When a mosquito trap's fan stops, this flap has to shut the way out of the catch drawer; when the fan runs, its air must push it open. The air comes down a round throat, 48 mm bore and 52 outside. Measured from the hinge pin's centre, the throat's axis lies 30 behind and its mouth 1.5 above. The pin is 2 in diameter and is held in two ears 14 apart. There is free room 22 ahead of the pin, 62 below it, 20 above it in front of the throat, and 41 to each side. About 27 m³/h flows when the trap runs. No spring or current is available, the air is damp, and 50 are needed a year.

With no spring, weight must do the closing, and the air has little force: 1.2 x 0.0075 m³/s x 4.1 m/s = 0.037 N, or 1.1 N mm about the pin. So the flap must be light and nearly balanced.

I print it in PA12 as one piece. The disc is 54 across and only 1 thick, and laps the throat by 1 mm all round. Ahead of the pin a block 64 x 13 x 10 balances it. Block and disc give 8.3 g x 11.5 - 2.3 g x 30, or about 0.25 N mm toward shut, a quarter of what the air gives.

The block's top lies 4 above the pin. When the disc hangs straight down, that face meets the throat's side and stops it at 90 degrees. The closing moment is then only about 0.06 N mm, so the hole is a loose 2.6 on the 2 mm pin, and closing from there needs a test.

The model, in build123d:

```python
"""Flap. The fan's air swings it open; when the fan stops, its counterweight shuts it. It is drawn about its pin."""

from build123d import *

PLAY = 0.3  # all round the pin in its hole
TOWER_Y = -12  # the throat's axis; like FLAP_Y for the pin, it counts toward the back
THROAT_D = 48
DRAWER_WALL = 2
FLAP_Y = -42
FLAP_Z = 414.5
FLAP_SEAT = 416
FLAP_D = 54
FLAP_T = 1
FLAP_WEIGHT = (64, 13, 10)
FLAP_PIN, KNUCKLE_D, KNUCKLE_WIDE = (2, 20), 6, 13


def level(z):
    return Plane.XY.offset(z)


def aimed(point, way):
    return Plane(point, z_dir=way).location


def figure(points, inset=0, radii=()):
    """A polygon, set in from its points, with its corners rounded."""
    with BuildSketch() as shape:
        area = sum(a[0] * b[1] - b[0] * a[1] for a, b in zip(points, [*points[1:], points[0]]))
        Polygon(*(points if area > 0 else points[::-1]), align=None)
        if inset:
            offset(amount=-inset, kind=Kind.INTERSECTION)
        for point, radius in zip(points, radii):
            if radius > 0:
                fillet(shape.vertices().sort_by_distance((*point, 0))[0], radius)
    return shape.sketch


seat, reach = FLAP_SEAT - FLAP_Z, TOWER_Y - FLAP_Y
collar = reach - THROAT_D / 2 - DRAWER_WALL  # the weight meets the lid's throat when the flap hangs straight down
with BuildPart() as flap:
    with BuildSketch(level(seat)):
        with Locations((0, reach)):
            Circle(FLAP_D / 2)
        Rectangle(KNUCKLE_WIDE, reach, align=(Align.CENTER, Align.MIN))
    extrude(amount=-FLAP_T)
    with BuildSketch(Plane.YZ):
        Circle(KNUCKLE_D / 2)
        add(figure([(-6, -2.5), (0, -2.5), (14, seat - FLAP_T), (0, seat), (-6, seat)]))
        Circle(FLAP_PIN[0] / 2 + PLAY, mode=Mode.SUBTRACT)
    extrude(amount=KNUCKLE_WIDE / 2, both=True)
    with Locations((0, -5, collar)):
        Box(*FLAP_WEIGHT, align=(Align.CENTER, Align.MAX, Align.MAX))
    with Locations(aimed((0, 0, 0), (1, 0, 0))):
        Hole(FLAP_PIN[0] / 2 + PLAY)

result = flap.part
```
